A braided lamp lead, 3.6 mm thick, follows the curved front rim of a drone's guard and must never be drawn into the rotor beside it. About the rotor's axis, the rim's flat top spans radius 82 to 91.5 mm, and blades of 76 mm radius turn from 12 mm below that top. Seen from above with the nose toward you, and counted anticlockwise from the right, the lead comes onto the rim at 188° and leaves it for a socket on the outer face near 250°. The rim has no free screw holes there. Leads are replaced now and then, in the field. The left side has the same arc mirrored, so a year's 40 drones need 80.

What the rotor can pull out must be gripped all along, not tied at points. I make a curved gutter, 5.8 mm wide and 4.4 mm high, that covers 55° of the arc, about 84 mm. Having no holes to use, I bond it by its flat underside, centred at 87.3 mm radius so that it stays 2.4 mm back from the opening.

The bore is 3.8 mm for the 3.6 mm braid, and its mouth is 2.8 mm. The braid is squeezed in past the lips from above and can be pulled out by hand, while the gutter stays bonded. The walls are 1 mm at the bore's middle, and the floor is 0.8 mm.

The section is the same along its length and symmetrical, so one piece serves both sides, turned about the other rotor's axis. It is sintered in PA12, lying on its bonded face.

The model, in build123d:

```python
"""Lead gutter. Bonded on the rim's flat top, it holds the lamps' braid along the front arc.

z is the rotor's axis, and z = 0 the rim's top. The arc is drawn from +x, and is turned by 188 degrees into its place on the right side.
"""

from build123d import *

GUTTER_R, GUTTER_ARC, GUTTER = 87.3, (188, 243), (5.8, 4.4)  # on the front arc, from the rotor axis; width, height
GUTTER_BORE, GUTTER_MOUTH, GUTTER_Z = 3.8, 2.8, 2.7  # the 3.6 braid is squeezed in past the lips
CUT = Mode.SUBTRACT

with BuildPart() as gutter:
    with BuildSketch(Plane.XZ) as section:
        with Locations((GUTTER_R, 0)):
            Rectangle(*GUTTER, align=(Align.CENTER, Align.MIN))
        chamfer(section.vertices().group_by(Axis.Y)[-1], 0.6)
        with Locations((GUTTER_R, GUTTER_Z)):
            Circle(GUTTER_BORE / 2, mode=CUT)
            Rectangle(GUTTER_MOUTH, GUTTER[1], align=(Align.CENTER, Align.MIN), mode=CUT)
    revolve(axis=Axis.Z, revolution_arc=GUTTER_ARC[1] - GUTTER_ARC[0])

result = gutter.part
```
